Design the top plate of a welded aluminium tower. A wire rope crosses over the tower, with a machine's vertical arm on one end and a balance weight on the other. Datum: the centre of the plate's underside, x along the rope.
- Four 60 square posts end under it at x ±260, y ±145.
- Two rope sheaves stand on it in single cheeks, with their pins at x ±225, 180 up. Each pin is pulled 560 N down and 560 N inward.
- The 5 mm rope drops past the plate at x ±335, y 0.
- A 24 mm guide rod for the weight is lowered in from above at x -430, y 0, and is steadied here.
- An M6 screw that tensions a belt passes vertically at x 345, y 117.
- It is carried by a moving carriage, so keep it light.
- Quantity: four a year.

The plate joins the posts and carries the sheaves, so it spans the posts' full 350 in y and runs to x ±480, past the guide rod. I cut it from 19.05 aluminium, which welds to the posts and the cheeks.

The rope pulls the cheeks toward each other and bends the middle: 560 x 170 + 560 x 35 = 115 N m. A window of 240 by 180 there saves 2 kg and leaves 170 of width. The stress is 115,000 / (170 x 19.05² / 6) = 11 MPa, low enough even beside welds.

The rope passes through 20 holes, with 7.5 free all round. The rod's hole is 24.5, close enough to steady it and loose enough to lower it through. The tension screw gets a 7.5 hole, which allows for weld distortion.

The part in CadQuery (millimetres):

```python
"""Head plate."""

import cadquery as cq

ALU = 19.05
WIDE = {5: 6, 6: 7.5, 8: 10, 10: 12, 16: 19, 20: 24}  # clearance holes of long patterns and weldments
TUBE = 60
TOWER_Y = 145
TUBE_Y1 = TOWER_Y + TUBE / 2
HEAD_X = 480
RAM_X = 335
ROD_D = 24
ROD_X = 430
BELT_OFF = 32
Z_BELT_X = 345
Z_BELT_Y = 92
AXLE_COLLAR_L = 14

window = cq.Workplane("XY").rect(240, 180).extrude(ALU).edges("|Z").fillet(40)

plate = (
    cq.Workplane("XY")
    .rect(2 * HEAD_X, 2 * TUBE_Y1)
    .extrude(ALU)
    .edges("|Z")
    .fillet(30)
    .cut(window)
    .faces(">Z")
    .workplane(origin=(0, 0, 0))
    .pushPoints([(-RAM_X, 0), (RAM_X, 0)])
    .hole(20)
    .pushPoints([(-ROD_X, 0)])
    .hole(ROD_D + 0.5)
    .pushPoints([(Z_BELT_X, Z_BELT_Y + BELT_OFF - AXLE_COLLAR_L / 2)])
    .hole(WIDE[6])
)

result = plate
```
